Four of these cross members lie on the floor sheet of a wheeled robot base, 600 a year, and hold the shafts on which its axles hang. Measured from the beam's middle, uprights are welded to its ends at 371.5 mm each way. A 20 mm steel shaft crosses at right angles through the middle, 20 mm above the floor sheet, and pushes up with as much as 1,100 N; an M6 screw from above, on the shaft's centre line, keeps it in place. A battery drawer 158 mm wide slides between the two inner beams, whose middles are 200 mm apart. The shaft holes of each pair must line up after welding.

The beam has to resist bending, weld easily and give the shaft two supports. A 40 mm square tube with 2.5 mm walls does all three, and leaves 1 mm beside the drawer. It is S235, sawn to 743 mm.

Taken as resting on its ends, it sees 1,100 x 743/4 = 204 N m. With the shaft holes and the screw hole taken off, the middle section has about 3,500 mm³, so the stress is 58 MPa. The shaft presses on two walls with 1,100/(2 x 2.5 x 20) = 11 MPa, so no bushing is welded in.

The 20 mm cross hole sits at mid-height, where it weakens the tube least. It is drilled and reamed together with its partner after welding, because weld shrinkage would spoil holes finished earlier. A 6.6 mm hole in the top wall lets the keeper screw through.

The part in FreeCAD (millimetres):

```python
"""Lower beam. Along Y, about its own middle."""

import FreeCAD as App
import Part
from FreeCAD import Vector

CLEAR = {2.5: 2.9, 3: 3.4, 4: 4.5, 5: 5.5, 6: 6.6, 8: 9, 10: 11}
WIDTH = 760
COVER_T = 1.5
BODY_Y = WIDTH / 2 - 2
BEAM, BEAM_WALL, BEAM_R, UPRIGHT_T = 40, 2.5, 4, 5
BEAM_Y = BODY_Y - COVER_T - UPRIGHT_T
AXLE_SHAFT = 20


def rounded_bar(size, r):
    """A square bar along Y, with its long edges rounded."""
    bar = Part.makeBox(size, 2 * BEAM_Y, size, Vector(-size / 2, -BEAM_Y, -size / 2))
    return bar.makeFillet(r, [e for e in bar.Edges if e.Length > size + 1])


beam = rounded_bar(BEAM, BEAM_R).cut(rounded_bar(BEAM - 2 * BEAM_WALL, BEAM_R - BEAM_WALL))
beam = beam.cut(Part.makeCylinder(CLEAR[6] / 2, BEAM))
beam = beam.cut(Part.makeCylinder(AXLE_SHAFT / 2, 2 * BEAM, Vector(-BEAM, 0, 0), Vector(1, 0, 0)))

result = beam
Part.show(result)
```
